Design the back half of a ball-shaped toy motor hub, onto which a brick with twelve 4.8 mm studs, 1.7 mm high at 8 mm pitch in a 4 × 4 field without corners, is pressed with 50 N. Taking z rearward from the ball's centre, the front half meets it at z = 0 on a 25.6 mm radius, with a lap of 24.7 mm radius reaching z = 1 and a 1 mm thick key reaching z = 3 at 225°, 20.2 to 22.8 mm out; four round plates with 15.95 mm radius necks, tongues up to 17.0 mm out and lips from 18.55 mm out are half-enclosed at 90° to each other. Each tongue has a 2.2 mm wide notch for a key, 5 mm from its middle toward larger angles, and the lip of the plate at +x is cut away beyond y = −15.95 from x = 18.55 to 19.2, which leaves room for a gate land. Motor terminals reach z = 16.6, and four 2 × 16 screws with 3.8 mm heads, at x, y = ±8, must pull it against 4.2 mm carrier tubes ending at z = −3 and into threads that begin at z = −11.7; 20,000 are needed yearly.

The terminals set the depth. A 0.6 mm gap, a 1.6 mm wall and a 1.9 mm deep stud socket put the rear face at z = 20.7.

ABS is injection moulded in a two-plate mould drawn along z, the cavity forming the socket and the core the half windows. Five round tubes and four U-shaped recesses meet the studs. Flats 6.47 mm apart grip larger studs, and the plain middle tube, 6.55 mm, also grips those of 4.8 mm.

The inner end of each recess lies at x, y = ±8, so the screw wells go there and need no holes of their own in the face. Each 4.1 mm well runs down to a 1.5 mm floor that rests on a carrier tube. The head seats at z = −1.5, which lets a 16 mm screw reach 5.8 mm past the start of the thread. A 0.9 mm deep cup round each tube centres the carrier.

One corner rib starts at z = 3.2 to clear the key. The other three start at the seam and block any wrong position.

The model, in build123d:

```python
"""Rear shell."""

from math import asin, degrees, radians, sqrt, tan
from build123d import *

PITCH = 8
TUBE_FLATS, TUBE_BORE, SCALLOP_D, SOCKET_DEPTH, TUBE_LEAD = 6.47, 4.8, 4.9, 1.9, 0.25  # the 6.5 / 4.8 tube, fitted to studs of 4.85 to 4.9
TUBE_D = 6.65  # between the flats that meet the studs, so that the wall fills
MIDDLE_TUBE_D = 6.55  # this one has no flats, and also grips studs of 4.8
STUDS = [(x * PITCH / 2, y * PITCH / 2) for x in (-3, -1, 1, 3) for y in (-3, -1, 1, 3) if abs(x * y) < 9]
WALL, RIB, DRAFT, ROOT_FILLET = 1.6, 1, 0.5, 0.5
FIT, RUN, LOOSE = 0.1, 0.15, 0.2  # play a side: seated, running, free
SMALL_LEAD_IN = 0.2
BALL_R = 25.6
SEAT = 19.2
SEAM_BREAK = 0.1
ROOM_R = BALL_R - WALL
LAP_R, LAP_H = 24.7, 1  # step that laps the seam
WINDOW_R, LEDGE = 16.05, 17.1  # opening for each plate and the ledge behind it
STEP, STEP_R = 18.55, 16.35  # step in the window that the plate's lip bears on
GATE_LAND = 6  # flat for the gate, under the lip of the plate at +x; it runs out in the window's arch, so that it draws
KEY_AT, KEY_W = 5, 2  # rib that clocks each plate
CORNER_RIB_R = 20.2  # ribs behind the four narrow strips between the windows
SEAM_KEY_H = 3
BOSS_D = 4.2
SCREW_SPAN = 2 * PITCH  # the four screws lie in the U-shaped recesses of the rear socket
REAR_FACE, REAR_RIM_R, RIM_BLEND, SOCKET_R = 20.7, 15.8, 0.8, 14.8
REAR_FLOOR = REAR_FACE - SOCKET_DEPTH
WELL_D, WELL_BORE, WELL_FLOOR, WELL_CUP, SCREW_HOLE_D = 6, 4.1, 1.5, 0.9, 2.3
SPACER_END = 3  # the wells reach this far past the seam and meet the carrier
SCREW_SEAT = WELL_FLOOR - SPACER_END
PLATE_R = 16.9
TONGUE_END = 16
ON = (Align.CENTER, Align.CENTER, Align.MIN)


def level(z):
    return Plane.XY.offset(z)


def rim(part, z, radius=None):
    """The edges of a part that lie at height z; with a radius, only such circles."""
    edges = part.edges().filter_by(lambda e: abs(e.bounding_box().min.Z - z) + abs(e.bounding_box().max.Z - z) < 1e-3)
    return edges.filter_by(GeomType.CIRCLE).filter_by(lambda e: abs(e.radius - radius) < 0.06) if radius else edges


def corner(sketch, x, y):
    return sketch.vertices().sort_by_distance((x, y, 0))[0]


def post(d, start, end):
    """A drafted round post or core pin, d across at its free end at height start, and wider toward its root at end."""
    root = d / 2 + abs(end - start) * tan(radians(DRAFT))
    return Solid.make_cone(d / 2, root, abs(end - start), Plane((0, 0, start), z_dir=(0, 0, end - start)))


def dome_section(radius, root, top_r, top, blend=0, edge=0, seam=0):
    """Half of the ball's section: an arc from the seam up to root, then straight to the flat top."""
    root_r = sqrt(radius**2 - root**2)
    with BuildSketch(Plane.XZ) as section:
        with BuildLine():
            CenterArc((0, 0), radius, 0, degrees(asin(root / radius)))
            Polyline((root_r, root), (top_r, top), (0, top), (0, 0), (radius, 0))
        make_face()
        if blend:
            fillet(corner(section, root_r, root), blend)
        if edge:
            fillet(corner(section, top_r, top), edge)
        if seam:
            chamfer(corner(section, radius, 0), seam)
    return section.sketch


def skin(section):
    """The section turned about z, with four flats for the plates."""
    with BuildPart() as body:
        revolve(section, Axis.Z)
        Box(2 * SEAT, 2 * SEAT, BALL_R, align=ON, mode=Mode.INTERSECT)
    return body.part


def room(section):
    """The section turned about z, between four drafted ledges"""
    width = 2 * (LEDGE + PLATE_R * tan(radians(DRAFT)))
    with BuildPart() as body:
        revolve(section, Axis.Z)
        with BuildSketch():
            Rectangle(width, width)
        extrude(amount=BALL_R, taper=DRAFT, mode=Mode.INTERSECT)
    return body.part


def rear_skin():
    root = sqrt(BALL_R**2 - REAR_RIM_R**2)
    return skin(dome_section(BALL_R, root, REAR_RIM_R, REAR_FACE, RIM_BLEND, seam=SEAM_BREAK))


def half_shell(outside, inside, down, key_gap=0):
    """The wall, four half windows with their keys, and corner ribs, of which the one at 225° begins key_gap from the seam."""
    with BuildPart() as ribs:
        with BuildSketch():
            with PolarLocations(CORNER_RIB_R, 4, 45):
                Rectangle(BALL_R - CORNER_RIB_R, RIB, align=(Align.MIN, Align.CENTER))
        extrude(amount=SEAT, taper=-DRAFT)
        if key_gap:
            with Locations((-BALL_R / 2, -down * BALL_R / 2)):
                Box(BALL_R, BALL_R, key_gap, align=ON, mode=Mode.SUBTRACT)
        Sphere(BALL_R - WALL / 2, mode=Mode.INTERSECT)
    with BuildPart() as window:
        with BuildSketch():
            Polygon((TONGUE_END, 0), (TONGUE_END, WINDOW_R), (STEP, WINDOW_R), (STEP, STEP_R + FIT), (SEAT, PLATE_R + FIT), (SEAT, 0), align=None)
        revolve(axis=Axis.X)
    with BuildPart() as gate_land:
        with Locations((STEP, -down * PLATE_R)):
            Box(SEAT - STEP, 2 * (PLATE_R - WINDOW_R), GATE_LAND, align=(Align.MIN, Align.CENTER, Align.MIN))
        add(outside, mode=Mode.INTERSECT)
    with BuildPart() as shell:
        add(outside)
        add(inside, mode=Mode.SUBTRACT)
        with PolarLocations(LEDGE - RIB / 2 + FIT, 4), Locations((0, KEY_AT, WINDOW_R)):
            Box(RIB + 2 * FIT, KEY_W, 2 * WALL)
        with PolarLocations(0, 4):
            add(window.part, mode=Mode.SUBTRACT)
        add(gate_land.part)
        add(ribs.part)
    return shell.part


def brick_socket(floor):
    """The room that twelve studs enter: a round pocket with five tubes, and four U-shaped recesses that open to the rim."""
    recesses = PolarLocations(PITCH * sqrt(2) + PITCH / 2, 4, 45).locations
    with BuildSketch() as tubes:
        with Locations(*recesses):
            SlotCenterToCenter(PITCH, TUBE_D)
        with PolarLocations(PITCH, 4):
            Circle(TUBE_D / 2)
        with Locations(*STUDS):
            RegularPolygon((PITCH * sqrt(2) - TUBE_FLATS) / 2, 8, major_radius=False, rotation=22.5, mode=Mode.SUBTRACT)
        Circle(MIDDLE_TUBE_D / 2)
        with Locations((0, 0), *PolarLocations(PITCH, 4)):
            Circle(TUBE_BORE / 2, mode=Mode.SUBTRACT)
    with BuildPart() as lead_in:
        with BuildSketch(Plane.XZ), Locations((TUBE_D / 2 + FIT, floor + SOCKET_DEPTH)):
            Polygon((0, 0), (-TUBE_LEAD - FIT, 0), (0, -TUBE_LEAD - FIT), align=None)
        revolve(axis=Axis.Z)
    with BuildPart() as pocket:
        with BuildSketch(level(floor)):
            Circle(SOCKET_R)
            with Locations(*STUDS):
                Circle(SCALLOP_D / 2)
            add(tubes.sketch, mode=Mode.SUBTRACT)
        extrude(amount=SOCKET_DEPTH)
        with BuildSketch(level(floor + SOCKET_DEPTH)):
            with Locations(*recesses):
                SlotCenterToCenter(PITCH, TUBE_BORE)
        extrude(amount=-SOCKET_DEPTH, taper=2 * DRAFT)
        with Locations((0, 0), *PolarLocations(PITCH, 4)):
            add(lead_in.part)
    return pocket.part


ceiling = REAR_FLOOR - WALL
inside = room(dome_section(ROOM_R, ceiling, SOCKET_R, ceiling))
with BuildPart() as shell:
    add(half_shell(rear_skin(), inside, 1, SEAM_KEY_H + LOOSE))
    # Rebate for the lap
    with BuildSketch():
        Circle(LAP_R + FIT)
        Circle(ROOM_R - RUN, mode=Mode.SUBTRACT)
    extrude(amount=LAP_H + RUN, mode=Mode.SUBTRACT)
    # Brick socket
    add(brick_socket(REAR_FLOOR), mode=Mode.SUBTRACT)
    # Screw wells, each with a cup for the carrier's tube
    with GridLocations(SCREW_SPAN, SCREW_SPAN, 2, 2):
        add(post(WELL_D, -SPACER_END - WELL_CUP, ceiling))
        add(post(WELL_BORE, SCREW_SEAT, REAR_FLOOR), mode=Mode.SUBTRACT)
        add(post(SCREW_HOLE_D, SCREW_SEAT, -SPACER_END), mode=Mode.SUBTRACT)
        add(post(BOSS_D + 2 * FIT, -SPACER_END, -SPACER_END - WELL_CUP), mode=Mode.SUBTRACT)
    fillet(rim(shell, ceiling).filter_by(GeomType.CIRCLE).filter_by(lambda e: e.radius < WELL_D), ROOT_FILLET)
    chamfer(rim(shell, -SPACER_END - WELL_CUP), SMALL_LEAD_IN)

result = shell.part
```
